A pressure gauge needs a back housing that closes its mechanism, carries the window's load and, if the pressure tube bursts, lets the gas out to the rear through a bought rubber plug for a 12 mm hole with a 15 mm head. Taking the dial's centre as x = y = 0 and depths forward from the rear face of the 15 mm square socket, the socket runs from y = 11.5 mm down and out of the housing and has M3 holes at y = 2 and -14.5 mm; the mechanism sweeps a radius of 28.7 mm and the dial is 58.5 mm across. A ring with a 58.5 mm skirt and a 60.5 mm shoulder rests on the housing at 17.6 mm under a 50 N thumb, a cover of 61 mm inside slips over it and is held by two 2.2 mm tapping screws at the sides, 13.5 mm forward, and 10,000 are needed yearly for dry indoor use.

A plain cup fits between mechanism and cover: 60.6 mm outside, 59 mm inside and 18.3 mm deep. It is drawn from 0.8 mm steel DC01 and zinc plated. The blank is about 90 mm across, 1.5 times the cup, so one draw is enough. The 3.2 mm corner radius, four times the sheet, lets the metal flow.

The rim is a direct stop for the window's ring, so a thumb presses on steel and not on the dial. It is drawn at 17.5 mm, and the ring's position allows for trimming 0.1 mm full.

A 16 mm notch, open to the rim, lets the cup slide on from behind with the socket in place. It runs in to y = -25.5 mm, where the socket's rear edges lie 26.6 mm from the centre, because the floor is flat only to 27.1 mm. A notch that ended at y = -27 mm would meet those edges at 28.0 mm, on the corner's curve, and the cup would stop 0.18 mm short of home. Two 3.4 mm holes take the M3 screws, and 1.7 mm side holes, pierced after drawing, give the tapping screws their grip.

The 12 mm plug hole sits at y = 19 mm, so that the socket, which ends at 11.5 mm, does not cover it.

CAD program (CadQuery, mm):

```python
"""Case. z = 0 lies on the socket's axis, 7.5 mm forward of its rear face; z runs toward the window."""

import cadquery as cq

GAUGE_D = 63
GAUGE_H = 19
SQUARE = 15
BLOW_OUT, BLOW_OUT_D = (0, 19), 12  # in the case's back
COVER_T = 0.5
CASE_T = 0.8
CASE_RIM = 10
COVER_D = GAUGE_D - 2 * COVER_T
CASE = (COVER_D - 2 * COVER_T - 0.4, -SQUARE / 2 - CASE_T, CASE_RIM, 3.2, CASE_T)
NOTCH_W, NOTCH_Y, SIDE_SCREW_Z = 16, -25.5, 6  # the notch runs in to the floor's flat, so that the corner clears the socket
SIDE_PILOT = 1.7
CASE_SCREWS, CASE_CLEAR = [(0, -14.5), (0, 2)], 3.4


def cut_side_openings(body, top, screw_hole):
    """The notch for the socket and the holes of the two side screws."""
    notch = (
        cq.Workplane("XY")
        .box(NOTCH_W, SQUARE, GAUGE_D, centered=(True, False, False))
        .translate((0, NOTCH_Y - SQUARE, top - GAUGE_D))
    )
    screws = (
        cq.Workplane("YZ", origin=(0, 0, SIDE_SCREW_Z))
        .circle(screw_hole / 2)
        .extrude(GAUGE_D / 2, both=True)
    )
    return body.cut(notch).cut(screws)


def draw_shell(size):
    d, floor, rim, radius, thickness = size
    return (
        cq.Workplane("XY", origin=(0, 0, floor))
        .circle(d / 2)
        .extrude(rim - floor)
        .faces("<Z")
        .edges()
        .fillet(radius)
        .faces(">Z")
        .shell(-thickness)
    )


case = draw_shell(CASE)
case = cut_side_openings(case, GAUGE_H, SIDE_PILOT)
case = (
    case.copyWorkplane(cq.Workplane("XY", origin=(0, 0, CASE_RIM)))
    .pushPoints(CASE_SCREWS)
    .hole(CASE_CLEAR)
    .pushPoints([BLOW_OUT])
    .hole(BLOW_OUT_D)
)

result = case
```
